Inside a detector housing, coils are cast in resin in front and a circuit board sits in a dry space behind. This part divides the two.

Datum: the middle of the housing's section, seen from the board's side, x right and y up.
- The housing is 126 x 226 mm inside, with 4 mm corner radii, in stainless sheet. The part must close against liquid resin all round.
- Resin, about 4 kg, is poured in from the board's side once the part is in place.
- Seven leads pass through a rubber grommet at (0, 85), made for a 20 mm hole in a 2 mm panel. Its flange is 25 mm across.
- The board is 84 x 140 mm, centred, on four welded standoffs at 72 x 96 mm.
- An earth stud is welded on at (28, −88).
- 60 a year.

The grommet is made for a 2 mm panel, so this is a flat 2 mm sheet of 304, cut by laser. It welds to the housing without mixing metals.

It measures 125.8 x 225.8 mm with 4 mm corners. That leaves 0.1 mm on each side, enough to slide in and little enough for the weld to close against liquid resin.

The leads get their 20 mm hole at (0, 85). The resin needs a way in too: a second 20 mm hole at (−25, −85). Its edge lies 5 mm below the board, and it is well to the side of the earth stud.

Standoffs and stud are welded to the face, so no screw holes are left for resin to leak through.

The model, in build123d:

```python
"""Bulkhead. Dams the resin and carries the head board"""

from build123d import *

SHEET = 2
WELD_GAP = 0.2
HEAD_W = 130
HEAD_H = 230
HEAD_R = 6
LEAD_Z = 85
FILL_HOLE = 20
FILL_AT = (-25, -85)
TAIL_GROMMET = (20, SHEET, 15, 25, 2)
HEAD_INSIDE = (HEAD_W - 2 * SHEET - WELD_GAP, HEAD_H - 2 * SHEET - WELD_GAP, HEAD_R - SHEET)

with BuildPart() as bulkhead:
    with BuildSketch():
        RectangleRounded(*HEAD_INSIDE)
        with Locations((0, LEAD_Z)):
            Circle(TAIL_GROMMET[0] / 2, mode=Mode.SUBTRACT)
        with Locations(FILL_AT):
            Circle(FILL_HOLE / 2, mode=Mode.SUBTRACT)
    extrude(amount=SHEET)

result = bulkhead.part
```
